Inside a soft, foam-filled pod that is dropped from the air, one rigid part holds the battery between two circuit boards. From its centre, the boards are 79 mm discs lying at z = ±13 mm, with 2.2 mm thread-forming screws at (±29, ±17) in front and (±21, ±14) behind. The pack, 29 × 52 × 15 mm and 50 g, lies flat with its long side along y, wrapped in 3 mm foam that is squeezed to 2.2 mm; a 3 mm lid with two 40 mm ears separates it from the front board. In a landing the pack pushes with 735 N in any direction. Moulded foam bears on the outside at 79 mm diameter and must not let the part turn. Four foam plugs, 15 mm across and 12 mm long, point outward along x and y with their inner ends at radius 29.8 mm. Connector plugs pass from board to board: those of a cable between the boards, and that of the pack's lead, which leaves the bay toward +x at y = -24 mm for the rear board. Seen from the front and counted from +x toward +y, each board's rim has three 5.6 mm notches for locating tabs, at 0, 135 and 270° in front and at 45, 180 and 270° behind. Seven graphite tapes, 20 mm wide and 0.2 mm thick, lead heat from the rear board's inner face out over the part's rim, 26° to each side of the x and y axes; a memory card at 75° on the rear board, drawn out by hand, takes the place of the eighth. 200 are built each year.

A drum open at both ends, with sideways pockets, would need a complex mould. At 200 a year it is printed in PA12 powder.

The drum is 79 mm across with a 1.4 mm wall. The bay measures 33.4 × 56.4 × 19.4 mm, which is the pack plus 2.2 mm of foam on every face, and has 1.6 mm walls and a 2.7 mm floor.

Those walls alone would have to bend under the pack's 735 N. A 1.6 mm web near the pack's mid-height ties all four to the drum. Endways, beside a foam plug's pocket, 19 × 1.6 mm of web takes 24 MPa. Two slots of 12 × 7 mm in it pass the plugs.

Notches in the bay's long walls take the lid's ears. The front screw posts stand on the web, the rear ones on the bay, and their pilot holes run through so that powder can leave. A key, 4 mm wide and 2 mm proud, stops the drum turning in the foam.

The model, in CadQuery:

```python
"""Carrier. A drum between the two boards, which close it, with the pack's bay in it. A web between them takes the pack's weight in a landing, and stiffens the drum against the foam"""

import math
import cadquery as cq

EDGE = 0.3
FILM_T = 0.2
CORE_R = 39.5
SHOULDER_Z = 17
KEY_ANGLE, KEY_W, KEY_H = 25, 4, 2  # keeps the drum from turning in the foam
CORE_WALL = 1.4
PRINT_PLAY = 0.2
TAB_ANGLES, TAB_W = (0, 135, 270), 5  # locate the boards on the drum; behind, all angles count from -x toward +y
PACK = (29, 52, 15)
PAD_T = 3
SQUEEZE = 0.8
FLOOR_T = 2.7
LID_T = 3
EAR_L = 40
LEAD_Y = -24
LEAD_SLOT = 4
BAY_WALL, WEB_T, WEB_Z = 1.6, 1.6, 3.2  # a web ties the bay's four walls to the drum; its top lies at this height
WEB_WINDOW, WEB_WINDOW_AT = (12, 7), (22, -22.5)  # a slot on each side, clear of the posts: the plugs of link and pack pass straight through with their leads
STRAP_W = 20
STRAP_FOOT_R = 30
STRAP_TURN = 26
BOARD_Z = 13
FRONT_SCREWS, REAR_SCREWS = (58, 34), (42, 28)
POST_D = 6
POST_L = 8.5
PILOT_D = 1.7
CUP_WALL = 1.1
STOP_GRIP = 0.6
SEAM_STOP_D, SEAM_STOP_L = 15, 12  # the foam plugs, each in a blind well of the drum
CARD_ANGLE = 105
CARD_NOTCH = (36, 13)
QUARTERS = range(0, 360, 90)
BAY = tuple(size + 2 * (PAD_T - SQUEEZE) for size in PACK)
BAY_TOP, BAY_END = BOARD_Z - LID_T, BAY[1] / 2 + BAY_WALL
BAY_FLOOR = BAY_TOP - BAY[2]


def polar(r, angle, z=0):
    return cq.Vector(r * math.cos(math.radians(angle)), r * math.sin(math.radians(angle)), z)


def turned(body, angle):
    return body.rotate((0, 0, 0), (0, 0, 1), angle)


def flipped(body):
    """From the front of the drum to its rear."""
    return body.rotate((0, 0, 0), (0, 1, 0), 180)


def outward_box(length, width, height, r, angle, z):
    """A box that starts at radius r and height z, and reaches outward."""
    box = cq.Workplane("XY").box(length, width, height, centered=(False, True, False))
    return turned(box.translate((r, 0, z)), angle)


def deck_screws(rear):
    wide, long = REAR_SCREWS if rear else FRONT_SCREWS
    return [(x * wide / 2, y * long / 2) for x in (1, -1) for y in (1, -1)]


def seam_wells():
    """The floors of the drum's four wells; z points outward."""
    return [cq.Plane(origin=polar(BAY_END, a), xDir=(0, 0, 1), normal=polar(1, a)) for a in QUARTERS]


def strap_angles(side):
    """Of the heat tapes on the rear board, from -x toward +y; the card's notch takes the place of one."""
    return [a + side * STRAP_TURN for a in QUARTERS if abs(a + side * STRAP_TURN - CARD_ANGLE) > STRAP_TURN]


inside = CORE_R - CORE_WALL
side_x, end_y = (BAY[0] + BAY_WALL) / 2, (BAY[1] + BAY_WALL) / 2
side_walls = (
    cq.Workplane("XY")
    .pushPoints([(side_x, 0), (-side_x, 0)])
    .rect(BAY_WALL, 2 * CORE_R)
    .extrude(BOARD_Z, both=True)
)
end_walls = (
    cq.Workplane("XY")
    .pushPoints([(0, end_y), (0, -end_y)])
    .rect(BAY[0], BAY_WALL)
    .extrude(BOARD_Z, both=True)
)
web = (
    cq.Workplane("XY", origin=(0, 0, WEB_Z))
    .circle(CORE_R)
    .rect(BAY[0], BAY[1])
    .pushPoints([(side * WEB_WINDOW_AT[0], WEB_WINDOW_AT[1]) for side in (1, -1)])
    .slot2D(*WEB_WINDOW, 90)
    .extrude(-WEB_T)
)
part = side_walls.union(end_walls).union(web)
for well in seam_wells():
    part = part.union(
        cq.Workplane(well)
        .workplane(offset=-BAY_WALL)
        .circle((SEAM_STOP_D - STOP_GRIP) / 2 + CUP_WALL)
        .extrude(SEAM_STOP_L)
    )
part = part.intersect(cq.Workplane("XY").circle(inside + CORE_WALL / 2).extrude(BOARD_Z, both=True))
part = part.union(cq.Workplane("XY").circle(CORE_R).circle(inside).extrude(BOARD_Z, both=True))
for well in seam_wells():
    part = part.cut(
        cq.Workplane(
            obj=cq.Solid.makeCone(
                (SEAM_STOP_D - STOP_GRIP) / 2, SEAM_STOP_D / 2, SEAM_STOP_L, well.origin, well.zDir
            )
        )
    )
part = part.union(cq.Workplane("XY", origin=(0, 0, BAY_FLOOR)).rect(BAY[0], BAY[1]).extrude(-FLOOR_T))

# Notches for the lid's ears and, above the web, for the pack's lead
part = part.cut(
    cq.Workplane("XY", origin=(0, 0, BAY_TOP))
    .rect(BAY[0] + 2 * BAY_WALL, EAR_L + 2 * PRINT_PLAY)
    .extrude(LID_T)
)
part = part.cut(
    cq.Workplane("YZ", origin=(BAY[0] / 2, 0, 0))
    .center(LEAD_Y, BOARD_Z)
    .slot2D(2 * (BOARD_Z - WEB_Z - EDGE), LEAD_SLOT, 90)
    .extrude(BAY_WALL)
)

# Posts, bored through so that the powder runs out; the front ones stand on the web and are tied to the drum, the rear ones hang on the bay
front = cq.Workplane("XY", origin=(0, 0, BOARD_Z)).pushPoints(deck_screws(rear=False))
part = part.union(front.circle(POST_D / 2).extrude(WEB_Z - BOARD_Z))
for x, y in deck_screws(rear=False):
    r = math.hypot(x, y)
    part = part.union(
        outward_box(
            inside + CORE_WALL / 2 - r, POST_D / 2, BOARD_Z - WEB_Z, r, math.degrees(math.atan2(y, x)), WEB_Z
        )
    )
part = part.cut(
    cq.Workplane("XY", origin=(0, 0, BOARD_Z))
    .pushPoints(deck_screws(rear=False))
    .circle(PILOT_D / 2)
    .extrude(-BOARD_Z)
)
part = part.union(
    cq.Workplane("XY", origin=(0, 0, -BOARD_Z))
    .pushPoints(deck_screws(rear=True))
    .rect(POST_D, POST_D)
    .pushPoints(deck_screws(rear=True))
    .circle(PILOT_D / 2)
    .extrude(POST_L)
)

# Reliefs for the heat straps, tabs, the key, and room for a finger under the card
for side in (1, -1):
    for a in strap_angles(side):
        part = part.cut(
            flipped(
                outward_box(
                    CORE_R, STRAP_W + 2 * PRINT_PLAY, FILM_T, STRAP_FOOT_R - PRINT_PLAY, a, BOARD_Z - FILM_T
                )
            )
        )
tab_top = SHOULDER_Z - 1
draft = (tab_top - BOARD_Z) * math.tan(math.radians(3))
tab_ring = (
    cq.Workplane("XZ")
    .polyline(
        [
            (-CORE_R, BOARD_Z),
            (-inside, BOARD_Z),
            (-inside - draft, tab_top),
            (-CORE_R + draft, tab_top),
        ]
    )
    .close()
    .revolve(360, (0, 0), (0, 1))
)
tab = (
    cq.Workplane("YZ")
    .polyline(
        [
            (-TAB_W / 2, BOARD_Z),
            (TAB_W / 2, BOARD_Z),
            (TAB_W / 2 - draft, tab_top),
            (-TAB_W / 2 + draft, tab_top),
        ]
    )
    .close()
    .extrude(CORE_R + 1)
    .intersect(tab_ring)
)
for a in TAB_ANGLES:
    part = part.union(turned(tab, a)).union(flipped(turned(tab, a)))
part = part.union(
    outward_box(KEY_H + CORE_WALL / 2, KEY_W, BOARD_Z - 1, inside + CORE_WALL / 2, KEY_ANGLE, 1)
)
part = part.cut(
    flipped(outward_box(CORE_R, CARD_NOTCH[1], BOARD_Z, CARD_NOTCH[0] + 1, CARD_ANGLE, BOARD_Z - 3))
)

result = part
```
